Two of these sit side by side in the nose of a robot mower and meet the sprung contacts of its dock.

- Datum: top front edge of the plastic carrier behind it, taken where the two faces would meet; the edge itself is bevelled, 0.6 mm back and 1 mm down. The carrier's front face is 42 mm wide and 21 mm high for each plate.
- The dock's contact presses 8 mm below that edge, in the middle of the width; it may land 10 mm to either side and 5 mm up or down.
- A 3.5 mm screw stands in the carrier 10.2 mm behind the front face, in the middle of the width. It also clamps a ring terminal, 7 mm across, on top.
- A moving bumper passes close in front: nothing may stand more than 1.2 mm ahead of the carrier's face.
- 21 V, 3 A, wet grass and rain, daily docking for years.
- 40,000 a year.

With 1.2 mm of room in front, this has to be sheet. I stamp it from 0.8 mm brass in a progressive die: pierce, trim, bend, part. Brass conducts well and bends easily, and nickel plating keeps the contact face from tarnishing in the wet.

It is a plain angle. The face covers the carrier's front, 42 mm wide and 21 mm down, so a contact that lands 10 mm off still meets flat metal. The carrier's wall backs it, so the sheet needn't be stiff itself. The leg lies 20 mm back over the carrier and has one 3.9 mm hole, where a single screw holds the plate and clamps the terminal straight onto it. The bend hooks over the carrier's edge, which keeps the plate from turning about that screw. The inside radius equals the thickness. Both sides of the angle are alike, so one part serves either pole.

CAD program (CadQuery, mm):

```python
"""Charging plate. Its leg lies on z = 0 from x = 0 back; the face hangs down in front."""

import cadquery as cq

FLOOR_Z = 108
CONTACT_FACE, CONTACT_W, CONTACT_T, CONTACT_LEG, CONTACT_LOW, CONTACT_SCREW_Y = -421, 42, 0.8, 20, 87, -410  # the plates stand behind the bumper's whole travel

contact = (
    cq.Workplane("XZ")
    .moveTo(-CONTACT_LEG, 0)
    .lineTo(-CONTACT_T, 0)
    .tangentArcPoint((0, -CONTACT_T), relative=False)
    .lineTo(0, CONTACT_LOW - FLOOR_Z)
    .lineTo(CONTACT_T, CONTACT_LOW - FLOOR_Z)
    .lineTo(CONTACT_T, -CONTACT_T)
    .tangentArcPoint((-CONTACT_T, CONTACT_T), relative=False)
    .lineTo(-CONTACT_LEG, CONTACT_T)
    .close()
    .extrude(CONTACT_W / 2, both=True)
)
screw_hole = (
    cq.Workplane("XY")
    .center(CONTACT_FACE + CONTACT_T - CONTACT_SCREW_Y, 0)
    .circle(3.9 / 2)
    .extrude(2, both=True)
)

result = contact.cut(screw_hole)
```
